- Job: joins the front end of a side rail to the steering servo's lug.
- Datum: a point on the axis of the lug's upright pin.
- Lug: its top face is 4.1 mm below the datum. The pin comes up from it and needs a 4.9 mm bore with a 6.2 mm counterbore, whose floors are 6.2 mm apart.
- Two cross axles, 4.8 mm across with 1.85 mm ribs, run level toward the rail, 8 mm ahead of and behind the datum.
- The servo's side is 4.1 mm from the datum, opposite the rail.
- Load: up to 3.5 N up or down at the rail, 24 mm out.
- Indoor use, assembled by hand, 100,000 a year.

Three holes in a row, the middle one square to the others, fit a bar of 23.4 x 7.4 x 7.8 mm. The 7.8 mm lies along the axles, so the bar clears the servo by 0.2 mm and still grips each axle over 5.8 mm, between the lead-ins of its hole. Two axles 16 mm apart keep the rail from twisting on the block.

I mould it in ABS, for a friction fit on the axles. Their holes are 4.75 mm with 1.79 mm slots, and the mould draws along them. Side cores form the pin hole.

Between the pin hole and each cross hole the plastic would be thick, so 1.1 mm wide pockets enter from both faces. They leave walls of about 1 mm to the holes and a 1.8 mm web in the middle. The rail's load puts 3.5 x 24 = 84 N mm on the single pin.

The model, in CadQuery:

```python
"""Rail block. Three modules long: two cross holes along z, and a pin hole across between them.
The origin is the brief's datum; the block lies on its side here, with the upright pin along y."""

import math
import cadquery as cq

PITCH = 8
DRAFT = 0.6
SLOPE = math.tan(math.radians(DRAFT))
HOLE = 4.9  # pin hole of the kit's standard
RECESS, RECESS_DEPTH = 6.2, 0.8  # counterbore for a pin's collar and lip
BEAM_W = 7.4
BEAM_H = 7.8
POCKET_W = 5.2
WEB = 1.8
CROSS, CROSS_RIB = 4.75, 1.79  # hole for a cross axle, a friction fit


def pin_hole(height=BEAM_H):
    """The room of a pin hole with both counterbores, along y, about y = 0."""
    h, step = height / 2 + 0.2, height / 2 - RECESS_DEPTH
    half = [(HOLE / 2 + step * SLOPE, step), (RECESS / 2 - 0.05, step), (RECESS / 2, h), (0, h)]
    points = [*((r, -y) for r, y in reversed(half)), (HOLE / 2, 0), *half]
    return cq.Workplane("XY").polyline(points).close().revolve(360, (0, 0, 0), (0, 1, 0))


def axle_hole(height=BEAM_H):
    """The room of a cross hole with a lead-in at both ends, about z = 0."""
    h = height / 2
    flare = 1.2 * math.tan(math.radians(10))

    def side(r):
        return [(r + flare, -h - 0.2), (r, 1 - h), (r, h - 1), (r + flare, h + 0.2)]

    right = side(CROSS_RIB / 2)
    left = [(-x, z) for x, z in reversed(right)]
    bar = cq.Workplane("XZ").polyline(right + left).close().extrude((CROSS + 1) / 2, both=True)
    # turned by 45 degrees, so that its seam falls between the arms
    envelope = (
        cq.Workplane("XZ")
        .polyline([(0, -h - 0.2), *side(CROSS / 2), (0, h + 0.2)])
        .close()
        .revolve(360, (0, 0, 0), (0, 1, 0))
        .rotate((0, 0, 0), (0, 0, 1), 45)
    )
    return bar.union(bar.rotate((0, 0, 0), (0, 0, 1), 90)).intersect(envelope)


# drafted both ways from its middle
body = (
    cq.Workplane("XY")
    .slot2D(2 * PITCH + BEAM_W, BEAM_W)
    .extrude(BEAM_H / 2, taper=DRAFT)
    .mirror("XY", union=True)
)

axle = axle_hole()
for x in (-PITCH, PITCH):
    body = body.cut(axle.translate((x, 0, 0)))
body = body.cut(pin_hole())

for side in (1, -1):
    pockets = (
        cq.Workplane("XY")
        .workplane(offset=side * WEB / 2)
        .rarray(PITCH, 1, 2, 1)
        .rect(1.1, POCKET_W - 1)
        .extrude(side * BEAM_H)
    )
    body = body.cut(pockets)

result = body
```
